Air tubes and cables for a robot's tool run along the outside of its wrist. They must be held well away from it, so that their loops swing free.

- Below: a 10 mm thick plate with an M8 thread right through it. Its face is the datum.
- Above: a steel tie plate, 2 mm thick with an 8.4 mm hole, which must sit between 100 and 120 mm from the datum.
- Further cable ties go round the part itself, at about 30, 55 and 85 mm, and must not creep along it.
- The bundle snatches with up to 100 N in any direction.
- Coolant, and tubes rubbing on it all day.
- It rides on the end of the arm, so keep it light.
- Up to 1,500 a year.

A plain tube does this, clamped end to end by one long M8 screw that also holds the tie plate. I turn it from 6061-T6, 24 mm in diameter and 109 mm long, with a 9 mm bore for the screw.

At the foot, 100 N gives 11 Nm. The chamfer leaves a foot 22 mm across, which sees 11,000 / 1,016 mm³ = 11 MPa. To keep it from lifting, the screw must pull with 11,000 × 317 / 1,016 = 3.4 kN, and an M8 gives several times that. A thinner post would need more pull, as the foot would be narrower.

Three grooves, 5 mm wide and 1.2 mm deep, sit at 28, 56 and 84 mm. A cable tie drops in and stays there. The ends are chamfered by 1 mm, so they do not cut the tubes. The tubes are also tied down right across the six outer edges of the grooves, and would rub on them all day if they were sharp. So these are chamfered too, by 0.5 mm, which leaves 0.7 mm of straight wall to hold each tie. Black anodising resists rubbing and coolant.

CAD program (FreeCAD, mm):

```python
"""Hose post."""

import FreeCAD as App
import Part
from FreeCAD import Vector

TIE_GROOVE = [(12, -2.5, 0.5), (10.8, -2.5), (10.8, 2.5), (12, 2.5, 0.5)]  # chamfered, as the tubes are tied down across its edges
HOSE_POST = [(4.5, 0), (12, 0, 1), *((r, z + dz, *edge) for z in (28, 56, 84) for r, dz, *edge in TIE_GROOVE), (12, 109, 1), (4.5, 109)]


def outline(corners):
    """A face through the (radius, height) corners, chamfered where they say so."""
    points = [Vector(c[0], 0, c[1]) for c in corners]
    turns = []
    for k, p in enumerate(points):
        if len(corners[k]) > 2:
            size = corners[k][2]
            back = (points[k - 1] - p).normalize()
            on = (points[(k + 1) % len(points)] - p).normalize()
            turns += [p + back * size, p + on * size]
        else:
            turns.append(p)
    return Part.Face(Part.makePolygon(turns + turns[:1]))


result = outline(HOSE_POST).revolve(Vector(0, 0, 0), Vector(0, 0, 1), 360)
Part.show(result)
```
